Fixed axle for one wheel of a rail vehicle; twelve per vehicle, 2400 a year. All distances are from the flat wall that it mounts on.

The wall has a 32 mm bore, 3 deep, and four M8 threads on a 54 circle. Some walls are steel, others aluminium. Two 6205 bearings, 25 bore, sit from 23 to 38 and from 50 to 65, with a loose spacer between their inner rings. A washer and M8 screw at the outer end clamp the rings. The wheel's load, up to 7 kN with shock, acts at 50.

On some wheels a sprocket turns round the axle, from 9.35 outward, with a 52 mm bore; its chain runs outside a radius of 41. Wheels are changed in service, while the axle stays.

Bending decides the material. At the inner end of the bearing seat, 27 mm from the load, a 25 mm shaft sees 7 kN x 27 mm / 1534 mm³ = 123 MPa. I turn it from pre-toughened 42CrMo4, which needs no heat treatment afterwards and leaves a wide margin for shocks.

The flange is 74.5 in diameter, inside the chain, and 8 thick, which leaves 1.35 to the sprocket. That gap has no room for screw heads, so the four M8 are countersunk. The flange sees 350 N m and needs 32 kN to stay shut; the screws, of class 10.9, give about 70. A spigot centres it in the wall.

Between flange and bearings the shank is 33, tapering to a 31 mm shoulder for the inner ring. The seat ends 0.5 short of the second bearing's outer face, so the washer clamps the rings and not the axle. The end has an M8 thread, 17 deep.

CAD program (build123d, mm):

```python
"""Stub axle."""

import math
from functools import cache
from build123d import *

X, Y, Z = Vector(1, 0, 0), Vector(0, 1, 0), Vector(0, 0, 1)
PITCH = {3: 0.5, 4: 0.7, 5: 0.8, 6: 1, 8: 1.25, 10: 1.5, 12: 1.75}
TAP_DRILL = {3: 2.5, 4: 3.3, 5: 4.2, 6: 5, 8: 6.8, 10: 8.5, 12: 10.2}
CLEARANCE = {3: 3.4, 4: 4.5, 5: 5.5, 6: 6.6, 8: 9, 10: 11, 12: 13.5}
SINK = 2.24  # ISO 10642 head, in thread diameters
ROW = 12  # from a wall or a wheel to the middle of the chain; its connecting link reaches 10.05
WHEEL_BEARING = (25, 52, 15)
BOSS_H = 3
BEARINGS_AT = (-1, 26)
STAND_OFF, STUB_SPIGOT, STUB_FLANGE, STUB_PCD, STUB_SHANK_D, STUB_SHOULDER_D = 2 * ROW, (32, 3), (74.5, 8), 54, 33, 31


def facing(at, way, across=None):
    """A place whose z points that way."""
    return Plane(origin=at, z_dir=way, x_dir=across or (Y if abs(way.X) > 0.5 else X)).location


def circle_of(pcd, count, start=45):
    angles = [math.radians(start + 360 * k / count) for k in range(count)]
    return [(pcd / 2 * math.cos(a), pcd / 2 * math.sin(a)) for a in angles]


UP = (Align.CENTER, Align.CENTER, Align.MIN)


def drill(spots, way, d, depth):
    with Locations(*[facing(at, way) for at in spots]):
        Cylinder(d / 2, depth, align=UP, mode=Mode.SUBTRACT)


def tap(spots, way, m, depth):
    """Blind threads, drilled two pitches deeper."""
    drill(spots, way, TAP_DRILL[m], depth + 2 * PITCH[m])
    drill(spots, way, m, depth)


def countersink(spots, way, m):
    with Locations(*[facing(at, way) for at in spots]):
        Cone(SINK * m / 2, m / 2, (SINK - 1) * m / 2, align=UP, mode=Mode.SUBTRACT)


def outline(points):
    """A sketch through corners (x, y) or (x, y, radius)."""
    with BuildSketch() as sketch:
        corners = [p[:2] for p in points]
        area = sum(a[0] * b[1] - a[1] * b[0] for a, b in zip(corners, corners[1:] + corners[:1]))
        Polygon(*(corners if area > 0 else corners[::-1]), align=None)
        for x, y, r in (p for p in points if len(p) == 3):
            fillet(sketch.vertices().sort_by_distance((x, y, 0))[0], r)
    return sketch.sketch


def spin(profile):
    """Adds the solid that corners (radius, z) sweep about z."""
    revolve(Plane.XZ * outline(profile), Axis.Z)


BEARINGS_END = BEARINGS_AT[1] + WHEEL_BEARING[2]
STUB_END, END_THREAD = BEARINGS_END - 0.5, (8, 17)
STUB_SCREWS = [(x, y, STUB_FLANGE[1] - STAND_OFF) for x, y in circle_of(STUB_PCD, 4)]


def stub_profile():
    back, seat, spigot = -STAND_OFF, WHEEL_BEARING[0] / 2 - 0.005, STUB_SPIGOT[0] / 2 - 0.02
    root, end, flange = back + STUB_FLANGE[1], back - STUB_SPIGOT[1] + 0.5, STUB_FLANGE[0] / 2
    shank, shoulder, neck = STUB_SHANK_D / 2, STUB_SHOULDER_D / 2, -BOSS_H - 2
    return [(spigot - 0.5, end), (spigot, end + 0.5), (spigot, back), (flange, back), (flange, root), (shank + 1, root), (shank, root + 2),
            (shank, neck), (shoulder, BEARINGS_AT[0]), (seat, BEARINGS_AT[0]), (seat, STUB_END - 1), (seat - 1, STUB_END)]


@cache
def make_stub_axle():
    """z = 0 lies 24 outside the wall, and z points away from it.
    The flange needs 32 kN to stay shut under a wheel load of 7 kN, and its four screws give 70."""
    profile = stub_profile()
    with BuildPart() as stub:
        spin([(0, profile[0][1]), *profile, (0, STUB_END)])
        tap([(0, 0, STUB_END)], -Z, *END_THREAD)
        drill(STUB_SCREWS, -Z, CLEARANCE[8], STUB_FLANGE[1])
        countersink(STUB_SCREWS, -Z, 8)
    return stub.part


result = make_stub_axle()
```
